The thumb of a robot hand bends about an upright base pin. The pin's upper end is held by the top of a swinging box, which this part closes. Three a year.

Distances are from the pin's axis toward the wrist, and sideways from the box's centre line.
- The pin is 4.03 mm in diameter here, and must not turn under 0.27 N m.
- The box's two end blocks are 17 mm wide, with M2 threads at 16.45 and 37.75 mm, ±5 mm sideways.
- A full plate below also joins the blocks.
- As the box swings through 90°, a fixed arm crosses this part's plane. It lies from 26.3 to 34.3 mm, and from 6.75 mm on one side to beyond the other edge. The thumb's tendon runs in a recess of the arm, and reaches 7 mm on that first side.
- The thumb's cover passes at this part's level, 9 mm from the pin.
- A sensor disc of 12 mm diameter sits on the pin, 2.6 mm above the blocks.
- A wire guide with a 4.4 mm round foot and one M2 screw stands 9 mm behind the pin.

The sensor disc leaves 2.6 mm of height, so the part is a 2.5 mm plate, with countersunk screws that end flush. It is milled flat from 7075-T6 and then faced to thickness.

Its free end is a half circle of 8.5 mm radius round the pin. The thumb's cover, which starts at 9 mm, sweeps past it with 0.5 mm to spare. The pin is pressed into a reamed 4 mm seat, with 0.03 mm of interference. Its 0.27 N m is 135 N at the pin's surface, which the press fit must hold. The interference would give 315 MPa if the seat stayed elastic, but its edge begins to yield at some 240 MPa, which a seat that is pressed once can bear. Over 27 mm², and at a friction of 0.1, 240 MPa holds 650 N.

For the arm, a notch 10 mm long is cut in from one side. It stops 7.2 mm beyond the centre line, 0.45 mm clear of the arm and 0.2 mm clear of the tendon, and only a strip 1.3 mm wide is left. That is the weakest place, so the moment that turns the box goes mainly through the full plate below.

The wire guide's screw has an M2 thread, 9 mm from the pin.

CAD program (CadQuery, mm):

```python
"""Carrier top. The pin's axis is at x = -54.5, y = 0; the wrist lies toward -x, and z = 0 is the face on the blocks."""

import cadquery as cq

LEAD = 0.3  # lead-in chamfer
SMALL_CORNER = 1.05  # inside corners, for a 2 mm cutter
CLEAR = {1.6: 1.8, 2: 2.2, 3: 3.4, 4: 4.5}
SINK = {1.6: 3.1, 2: 4.5, 3: 6.75, 4: 9}  # countersinks
THUMB_BASE = (-54.5, -50)
CARRIER_X, CARRIER_W, CARRIER_PLATE = -95.5, 17, 2.5
BLOCK_T = 6.5
FRONT_BLOCK_X = -74.2
BLOCK_SCREW_Y = 5
NOTCH_X, NOTCH_Y, GUIDE_X = (CARRIER_X + BLOCK_T, -79), -7.2, -63.5
BASE_PIN = 4


def block_screws():
    return [(x + BLOCK_T / 2, side * BLOCK_SCREW_Y) for x in (CARRIER_X, FRONT_BLOCK_X) for side in (-1, 1)]


half = CARRIER_W / 2
part = (
    cq.Workplane("XY")
    .moveTo(CARRIER_X, -half)
    .lineTo(THUMB_BASE[0], -half)
    .threePointArc((THUMB_BASE[0] + half, 0), (THUMB_BASE[0], half))
    .lineTo(CARRIER_X, half)
    .close()
    .extrude(CARRIER_PLATE)
)

notch = (
    cq.Workplane("XY", origin=(NOTCH_X[0], NOTCH_Y, 0))
    .box(NOTCH_X[1] - NOTCH_X[0], half + 3 - NOTCH_Y, CARRIER_PLATE, centered=False)
    .edges("|Z")
    .fillet(SMALL_CORNER)
)
part = part.cut(notch)

part = part.faces(">Z").workplane(origin=(GUIDE_X, 0, 0)).hole(2)

# A reamed hole along z, with a lead-in at the top.
part = part.faces(">Z").workplane(origin=(THUMB_BASE[0], 0, 0)).cskHole(BASE_PIN, BASE_PIN + 2 * LEAD, 90)

part = (
    part.faces(">Z")
    .workplane(origin=(0, 0, 0))
    .pushPoints(block_screws())
    .cskHole(CLEAR[2], SINK[2], 90)
)

result = part
```
